A cast bracket slides on a 25 mm round steel bar and has to be locked to it. Please design the outer of two loose pieces that do the locking. They sit in an 18 mm reamed cross hole whose axis passes 18 mm from the bar's axis, at right angles to it, so the hole breaks into the bar's bore.

Measure along the hole from the point nearest the bar's axis. The bracket's face is at +22, and the inner piece ends at -4. An M8 screw passes through your part into the inner piece, and draws the two together with 1,000 N through a washer 16 mm across. The washer must not touch the bracket. Together the pieces hold 30 N along the bar and 4.1 N m about it. The place is dry and gritty. Yearly need: 1,000.

The two pieces can wedge the bar between them if each is hollowed to its shape. This one is a bush 17.96 mm across, from +4 to +23, with a 24.96 mm scallop cut across its inner end. The 8 mm between the pieces is room to close. The outer end stands 1 mm proud, so the washer pulls on the bush and not on the bracket.

The scallop touches the bar at about 30 degrees. With friction of 0.15 on the bar and in the hole, a pull of 1,000 N presses each piece on the bar with 1,000 / 0.75 = 1,330 N. Two pieces then hold 2 x 0.15 x 1,330 x 12.5 mm = 5 N m.

The 8.4 mm hole clears the screw and leaves about 2 mm of wall at the scallop's deepest point. That thin edge carries the wedge load, so I take C45. The bush is turned and drilled from bar, then scalloped on the mill and blackened.

The model, in FreeCAD:

```python
"""Cotter sleeve."""

import FreeCAD as App
import Part
from FreeCAD import Vector

RUN = 0.04
BAR_D = 25
BRACKET_CLAMP = (10, -18)
COTTER_D = 18
COTTER_SLEEVE = (4, 23, 8.4)
X = Vector(1, 0, 0)


def turned(*profile):
    """Revolves the outline (radius, z) about z."""
    points = [Vector(r, 0, z) for r, z in profile]
    section = Part.Face(Part.makePolygon(points + points[:1]))
    return section.revolve(Vector(0, 0, 0), Vector(0, 0, 1), 360)


def ring(outside, bore, z0, z1, edge=0.4):
    """A ring or plug with its outer edges broken."""
    r = outside / 2
    return turned((bore / 2, z0), (r - edge, z0), (r, z0 + edge), (r, z1 - edge), (r - edge, z1), (bore / 2, z1))


def bore_through(d, z0, z1, lead):
    r = d / 2
    return turned((0, z0), (r + lead, z0), (r, z0 + lead), (r, z1 - lead), (r + lead, z1), (0, z1))


def cotter_blank(z0, z1, hole):
    return ring(COTTER_D - RUN, 0, z0, z1).cut(bore_through(hole, z0, z1, lead=0.2))


def cotter(*sizes):
    """Half of the split cotter that wedges the bar in the bracket, scalloped to the bar. z = 0 lies under the bar's axis."""
    bar = Part.makeCylinder((BAR_D - RUN) / 2, 2 * COTTER_D, Vector(-COTTER_D, BRACKET_CLAMP[1], 0), X)
    return cotter_blank(*sizes).cut(bar)


result = cotter(*COTTER_SLEEVE)
Part.show(result)
```
